Inside an RF matching box, an upright screen keeps 13.56 MHz fields away from the control electronics. Origin: the case's lower front left corner; x right, y back, z up, in mm.
- The control side is the face at x 250. RF parts lie to its left.
- Front panel, inner face y 2.5: M3 screws at x 237, z 17/87.5/158. Cross wall, front face y 157.5: M3 at x 237, z 52/150. Both have 20 mm flanges along base and cover, on this wall's side.
- Base, top z 6: M4 screws from above at x 237, y 40/120.
- Cover, underside z 176: lifted yearly, not screwed to this wall.
- An M12 feed-through capacitor at y 60, z 120 passes 2.5 kV DC and sends 0.8 A of RF to earth through its case.
- A lever switch senses the cover: M3 screws at y 98.9, z 171.2 and y 121.1, z 160.9.
- 5 to 40 °C. Yearly need: 300.

The screen must be earthed on several sides and hold two fittings in exact places. Folded 2.5 mm 5052 aluminium with a conductive coat does both: the feed-through's case clamps straight onto the sheet, so its 0.8 A of RF ends there.

Three flanges, each 20 mm deep, meet the front panel, cross wall and base. They point to the RF side, which leaves the control face flat for the switch.

There is no top flange. The cover is not screwed here, and the open top lets a driver reach the foot screws directly. The upper edge ends at z 175.5. That 0.5 mm gap means this wall can never hold the cover off its other seats.

The top strip and the foot are both 115 mm long, from y 22.5 to 137.5. They pass between the neighbours' flanges with 2.5 mm to spare at each end. The feed-through gets a 12.3 mm hole, and the switch screws 3.4 mm holes.

The model, in FreeCAD:

```python
"""Sensor wall, in its own frame: the origin is the case's point (250, 80, 91), on the control face; x points to the front panel, y up, z to the RF side."""

import math
import FreeCAD as App
import Part
from FreeCAD import Vector

H = 178
BASE_T, COVER_T, WALL = 6, 2, 2.5
TOP = H - COVER_T
WALL_H, MID = TOP - BASE_T, (TOP + BASE_T) / 2
BEND, FLANGE = 2 * WALL, 20  # outside radius and depth of the walls' flanges
INSET = 13
LEVELS = (17, 87.5, 158)  # screws of the inner walls
SENSOR_X, CROSS_Y = 250, 160  # outer faces of the inner walls
BAY = CROSS_Y - 2 * WALL  # from the front panel to the cross wall
CLEAR = {2.5: 2.9, 3: 3.4, 4: 4.5, 5: 5.5, 6: 6.6}
CLINCH = {3: 4.2, 4: 5.4}  # holes for clinch nuts and standoffs
V3_HOLES = [(-11.1, 5.15), (11.1, -5.15)]
LEVER_AT, LEVER_L, LEVER_FREE, LEVER_PRESS = (-11.5, 8.2), 26, 6.9, 5  # degrees: the tip is held down 2.3 and has 0.8 left
LEVER_Y = LEVER_AT[1] + 0.9 + LEVER_L * math.sin(math.radians(LEVER_FREE - LEVER_PRESS))
XP = Vector(1, 0, 0)
XN = Vector(-1, 0, 0)
YP = Vector(0, 1, 0)
YN = Vector(0, -1, 0)
ZP = Vector(0, 0, 1)
EAST = 0
WEST = 180
SOUTH = 270


def frame(point, way):
    """A place whose z points along way; its y points up where it can."""
    x = XP if way.z else ZP.cross(way)
    return App.Placement(Vector(*point), App.Rotation(x, way.cross(x), way, "ZXY"))


def seats(way, points):
    return [frame(point, way) for point in points]


def spread(place, points, z=0):
    return [place * App.Placement(Vector(x, y, z), App.Rotation()) for x, y in points]


SENSOR_WALL = frame((SENSOR_X, CROSS_Y / 2, MID), XN)
HV_FEED = frame((SENSOR_X, 60, 120), XP)
COVER_SWITCH = frame((SENSOR_X, 110, TOP - LEVER_Y), XP)
FOOT_SEATS = seats(ZP, [(SENSOR_X - INSET, y, BASE_T + WALL) for y in (40, 120)])
SENSOR_SEATS = seats(YN, [(SENSOR_X - INSET, 0, z) for z in LEVELS])
CROSS_SEATS = seats(YP, [(SENSOR_X - INSET, CROSS_Y, z) for z in (52, 150)])


def block(w, h, z0, z1, at=(0, 0)):
    return Part.makeBox(w, h, z1 - z0, Vector(at[0] - w / 2, at[1] - h / 2, z0))


def holes(piece, places, d, depth=BEND):
    """Holes at the case's places, as seen from a piece that stands at piece."""
    drill = Part.makeCylinder(d / 2, depth, Vector(0, 0, -depth))
    return [drill.transformed((piece.inverse() * place).toMatrix()) for place in places]


def flange(place, length, depth, t):
    """A square bend of inside radius t that leaves the sheet along x and rises along z."""
    def at(x, z):
        return Vector(x, -length / 2, z)

    c = math.sqrt(0.5)
    profile = Part.Wire([
        Part.Arc(at(0, 0), at(2 * t * c, 2 * t - 2 * t * c), at(2 * t, 2 * t)).toShape(),
        Part.makeLine(at(2 * t, 2 * t), at(2 * t, depth)),
        Part.makeLine(at(2 * t, depth), at(t, depth)),
        Part.makeLine(at(t, depth), at(t, 2 * t)),
        Part.Arc(at(t, 2 * t), at(t * c, 2 * t - t * c), at(0, t)).toShape(),
        Part.makeLine(at(0, t), at(0, 0)),
    ])
    return Part.Face(profile).extrude(Vector(0, length, 0)).transformed(place.toMatrix())


def tray(w, h, flanges):
    """A wall w x h over its bends; flanges: side, how much shorter at each end, depth."""
    parts = []
    for side, short, depth in flanges:
        along, across = (w, h) if side % 180 else (h, w)
        turn = App.Placement(Vector(0, 0, 0), App.Rotation(ZP, side))
        place = turn * App.Placement(Vector(across / 2 - BEND, 0, 0), App.Rotation())
        parts.append(flange(place, along - 2 * short, depth, WALL))
    return block(w - 2 * BEND, h - 2 * BEND, 0, WALL).multiFuse(parts)


wall = tray(BAY, WALL_H, [(SOUTH, FLANGE, FLANGE), (EAST, BEND, FLANGE), (WEST, BEND, FLANGE)])
wall = wall.fuse(block(BAY - 2 * FLANGE, BEND, 0, WALL, (0, (WALL_H - BEND - 1) / 2))).removeSplitter()

drills = holes(SENSOR_WALL, SENSOR_SEATS + CROSS_SEATS, CLINCH[3])
drills += holes(SENSOR_WALL, FOOT_SEATS, CLEAR[4])
drills += holes(SENSOR_WALL, spread(COVER_SWITCH, V3_HOLES), CLEAR[3])
drills += holes(SENSOR_WALL, [HV_FEED], 12.3)

result = wall.cut(drills)
Part.show(result)
```
